In each pole of a 1000 A knife switch, two of these conductors face each other end to end. Each joins a busbar to an upright contact plate. Lengths are from the middle of the pole.

- Busbar on an M16 stud at 137.5 mm.
- The upright plate is 8 mm thick; its 40 mm wide tenon passes through at 50 mm, lengthwise, and is soldered in.
- Four M6 screws, 15 mm either side of the tenon's centre in both directions, hold the conductor on a moulded base 50 mm wide.
- The opposite conductor is a mirror image; leave at least 30 mm between them.
- The next pole is 80 mm to the side, at up to 1000 V.
- At most 3.5 A/mm² at 1000 A; 18 kA for one second.
- 18,000 a year.

The current limit sets the section. A 50 x 8 mm bar loses two 6.6 mm holes at each row of screws and keeps 294 mm², counting the tenon soldered in between them, or 3.4 A/mm². A 6 mm bar would give 4.5. At 18 kA this section warms by about 25 K in a second.

The strip runs from 20 to 165 mm, so two of them leave a 40 mm gap, and neighbouring poles are 30 mm apart.

It is pierced and cropped from hard flat copper bar, which 18,000 pieces a year justify. The mortise is then broached to 40.2 x 8.1 mm: close enough to hold the tenon, with room for a film of solder. The stud hole is 17 mm; the busbar on top shares the current there. Tin keeps the joint faces solderable and protects the busbar's seat.

The model, in CadQuery:

```python
"""Terminal strip."""

import cadquery as cq

SIDES = (-1, 1)
M6_CLEAR = 6.6
LENGTH, STRIP_GAP = 330, 40
STRIP_W = 50
BAR_T = 8
STUD_X, STUD_HOLE = 137.5, 17  # stud M16, for a lug or bar with a 17 hole
POST_X = 50
TENON_W = 40
MORTISE = (TENON_W + 0.2, BAR_T + 0.1)  # room for the solder
SCREW_SQUARE = 30  # four M6 screws round each post
SCREWS = [(POST_X + i * SCREW_SQUARE / 2, j * SCREW_SQUARE / 2) for i in SIDES for j in SIDES]

strip = (
    cq.Workplane("XY")
    .moveTo(STRIP_GAP / 2, -STRIP_W / 2)
    .lineTo(LENGTH / 2, -STRIP_W / 2)
    .lineTo(LENGTH / 2, STRIP_W / 2)
    .lineTo(STRIP_GAP / 2, STRIP_W / 2)
    .close()
    .pushPoints([(POST_X, 0)])
    .rect(*MORTISE)
    .pushPoints(SCREWS)
    .circle(M6_CLEAR / 2)
    .pushPoints([(STUD_X, 0)])
    .circle(STUD_HOLE / 2)
    .extrude(-BAR_T)
)

result = strip
```
